The window of a vacuum oven seals on a metal rim, and we need the gasket between them. Order quantity is 400 a year.

The rim is 305 mm square inside and 334 mm outside. Its groove is 8 mm wide and 5 mm deep, on a 319 mm square with 12 mm corner radius at the centre line. The flat glass covers the whole rim.

With the door latched, the glass stands 5.1 mm off the rim, and springs press it inwards with 104 N in all. That must seal well enough for the pump to start drawing. The atmosphere then pushes the glass in with about 11 kN. The glass can travel 4.5 mm from its latched position and must not touch metal. After venting, the gasket has to recover.

The rim may reach 210 °C in a fault. The gasket meets air, nitrogen, water vapour and traces of solvent. It must stay put when the door opens, yet pull out by hand for cleaning.

Two loads a hundred times apart fall on the same seal: 104 N to start it and 11 kN under vacuum. One solid section cannot serve both, so it has a thin lip and a cushion.

The lip is about 2 mm thick and stands 6.4 mm above the rim. The latched glass bends it by 6.4 - 5.1 = 1.3 mm. The springs give only 104 / 1,255 mm = 0.08 N per millimetre of seal, enough to bend a lip but not to squeeze a block. It leans outwards, so outside air pushes it harder against the glass.

The cushion stands 3 mm proud and takes the vacuum load at about 11,200 / (1,255 × 6.1) = 1.5 MPa, keeping glass off metal.

Silicone of 50 Shore A stands the heat and stays soft. The root is up to 8.4 mm wide in the 8 mm groove, so it grips without adhesive and still pulls out.

It is compression moulded as one ring, without a joint to leak. The mould parts at the lip's outer edge, away from the sealing face.

CAD program (FreeCAD, mm):

```python
"""Door gasket."""

import FreeCAD as App
import Part
from FreeCAD import Vector

GROOVE_HALF = 159.5
GROOVE_R = 12
GASKET = [(-3.7, -5), (3.7, -5), (4.3, -4), (4.3, 1.8), (7.3, 5.2), (7.3, 5.9), (6.8, 6.4), (6, 6.4), (2.4, 3), (-3.7, 3), (-4.3, 2.5)]
section = GASKET

Z = Vector(0, 0, 1)
straight = GROOVE_HALF - GROOVE_R  # half the straight run of a side

points = [Vector(GROOVE_HALF + u, straight, z) for u, z in section]
profile = Part.Face(Part.makePolygon(points + points[:1]))

# one side and the corner that follows it, four times round
side = profile.extrude(Vector(0, -2 * straight, 0))
corner = profile.revolve(Vector(straight, straight, 0), Z, 90)
parts = [s.rotated(Vector(0, 0, 0), Z, 90 * i) for i in range(4) for s in (side, corner)]
ring = parts[0].multiFuse(parts[1:]).removeSplitter()

result = ring
Part.show(result)
```
